What a spin coater throws off has to be caught, kept and washed out daily in acetone. This bowl does that; 500 are needed a year.

Sizes in mm from the deck, on the spindle's axis:

- Mount: 38.4 across with a flat shoulder at 7.5, its edge bevelled 2.2. An M28 × 1 thread rises from it; a 38 mm ring nut clamps the bowl there.
- Lid: rests on the bowl's rim. Its skirt is 174.6 across and hangs 6 below the rim; its edge is 185 across.
- Substrate: 100 across, top at 41.5, at up to 8,500 rpm.
- Chuck: skirt 46 across, lower edge at 10.
- At least 100 ml of waste must stay in, away from the spindle.
- A hand may knock the rim with 30 N sideways.
- It lifts off upward once the nut is gone, and must have no corners that trap resist.

A round, thin, solvent-proof shell at 500 a year suits metal spinning: it needs formers but no press tool. I use 0.6 mm 304 stainless steel, polished so that resist washes off.

The wall is 177 across, 175.8 inside, which leaves the lid's skirt 0.6 a side. It rises to 52.5, 11 above the substrate, so spray meets the wall. A flange 183 across stiffens the rim and carries the lid.

In the middle the floor turns up into a neck, 38.8 inside, that fits over the mount with 0.2 a side. Its top lies on the shoulder and has a 28.5 hole for the thread. The neck is also the dam: 7.5 mm of depth on about 230 cm² holds some 170 ml.

The floor lies on the deck out to 82.5 from the axis, so a 30 N knock lifts the neck with only 30 × 52.5 / 82.5 = 19 N. All corners are rounded, the heel by 6, for spinning and wiping.

The model, in build123d:

```python
"""Bowl."""

import math
from build123d import *

COLLAR_H = 7.5
COLLAR_THREAD = 28
BOWL_D, BOWL_H, BOWL_HEEL, BOWL_FLANGE_D = 177, 52.5, 6, 183
BOWL_T = 0.6
NECK_D, NECK_H, NECK_HOLE, NECK_R = 38.8, COLLAR_H, COLLAR_THREAD + 0.5, 2.4


def outline(corners):
    """A sketch through corners (x, y), each rounded if it has a third number."""
    with BuildSketch() as sketch:
        Polygon([corner[:2] for corner in corners], align=None)
        for x, y, radius in (corner for corner in corners if len(corner) == 3):
            fillet(sketch.vertices().sort_by_distance((x, y))[0], radius)
    return sketch.face()


def other_side(path, thickness):
    """The far side of a sheet that lies to the left of a path of corners."""
    points = [Vector(*c[:2]) for c in path]
    ways, side = [(b - a).normalized() for a, b in zip(points, points[1:])], []
    for k, point in enumerate(points):
        a, b = ways[max(k - 1, 0)], ways[min(k, len(ways) - 1)]
        moved = point + Vector(-a.Y - b.Y, a.X + b.X) * (thickness / (1 + a.dot(b)))
        side.append((moved.X, moved.Y, *[r - math.copysign(thickness, a.cross(b).Z) for r in path[k][2:]]))
    return side


def sheet_section(path, thickness):
    return outline(path + other_side(path, thickness)[::-1])


BOWL_PATH = [(NECK_HOLE / 2, NECK_H), (NECK_D / 2, NECK_H, NECK_R), (NECK_D / 2, 0, NECK_R), (BOWL_D / 2, 0, BOWL_HEEL),
             (BOWL_D / 2, BOWL_H - BOWL_T, 2 * BOWL_T), (BOWL_FLANGE_D / 2, BOWL_H - BOWL_T)]

with BuildPart() as bowl:
    revolve(Plane.XZ * sheet_section(BOWL_PATH, BOWL_T), Axis.Z)

result = bowl.part
```
